- Two upright bars on a mower's deck stop it from swinging sideways on a bank. They also show the driver, from a distance, how high the deck is.
- Datum: the deck's top, on which the bar stands.
- The deck is 4 mm sheet of S235. Measured outward from the bar's inner face, its flat top ends at 9.5 mm, and the outer face of its side wall is at 17.5 mm, with a bend of 8 mm radius between. Under the sheet, in line with the bar, an 8 mm rib runs to the wall, where it is 45 mm deep.
- A frame tube passes 5.5 mm outside the bar as the deck moves.
- It slides past a plastic pad on the frame, 52 mm long and 38 mm high, with two screw heads whose inner edges are 26 mm apart. The bar must pass between them.
- The pad's middle is 340 mm above the datum with the deck lowest, and 40 mm with it highest.
- Load: 670 N sideways at the pad, doubled for shocks.
- Nothing may stand more than 465 mm above the datum.
- 600 a year, outdoors.

This is a cantilever, loaded worst when the deck is lowest and the pad is near the bar's tip. There 670 N × 0.33 m = 221 N·m. Flat bar of 25 × 16 mm, with its 25 mm in the load's direction, has 1,667 mm³ and sees 133 MPa. A shock doubles that to 266 MPa, which would bend S235, so the bar is S355.

Its 16 mm width passes between the pad's screw heads with 5 mm on each side.

The top is sawn at 45°, from 327 to 343 mm above the deck. At the lowest position the bar still bears on the bottom 6 to 22 mm of the pad. That is its smallest overlap, and it grows as the deck rises. The pointed end is read against the frame. Stock bar needs only four saw cuts, a drilled hole and a weld.

Only 9.5 mm of the bar's 25 mm stands on the deck's flat top, and 7.5 mm hangs outside the wall. With a square foot, even with the bend filled with weld, 16 × 17.5² / 6 = 817 mm³ would see 271 MPa, and 541 MPa in a shock, while the deck yields at 235 MPa. So the bar is notched over the deck's edge, and its outer 7.5 mm runs on as a tongue, 45 mm down the wall, with the rib behind it. The tongue is flush with the bar, which leaves the 5.5 mm to the frame tube. The notch's corner is drilled 15 mm, to clear the bend. For the deck's other side the same bar is turned half round.

The bar is welded to the deck all round, with a 4 mm throat. The tongue's middle is 18.7 mm from the middle of the weld round the inner end, so a shock's 442 N·m makes 23.7 kN at each: 198 MPa in the tongue's 7.5 × 16 mm, and 169 MPa in the inner end's 35 mm of weld. The 74 mm of weld down the wall sees 80 MPa, or 94 MPa with the bending from the tongue's middle being 3.75 mm off the wall.

The model, in CadQuery:

```python
"""Gauge bar. Rises past the frame: shows the driver how high the deck is, and holds the deck sideways."""

import cadquery as cq

DECK_TOP = 185
GAUGE = (16, 25)
GAUGE_TOP = 520
TONGUE = (7.5, 45)  # thickness and length, down the outside of the deck's wall
NOTCH_R = 7.5  # clears the deck's bend, whose radius is 8

high, half = GAUGE_TOP - DECK_TOP, GAUGE[0] / 2
bar = (
    cq.Workplane("XZ")
    .polyline([(-half, -TONGUE[1]), (half, -TONGUE[1]), (half, high + half), (-half, high - half)])
    .close()
    .extrude(GAUGE[1] / 2, both=True)
)

wall = GAUGE[1] / 2 - TONGUE[0]
notch = (  # the notch over the deck's edge; +Y is outward
    cq.Workplane("YZ")
    .moveTo(-GAUGE[1], -2 * TONGUE[1])
    .lineTo(wall, -2 * TONGUE[1])
    .lineTo(wall, -NOTCH_R)
    .tangentArcPoint((wall - NOTCH_R, 0), relative=False)
    .lineTo(-GAUGE[1], 0)
    .close()
    .extrude(GAUGE[0], both=True)
)

result = bar.cut(notch)
```
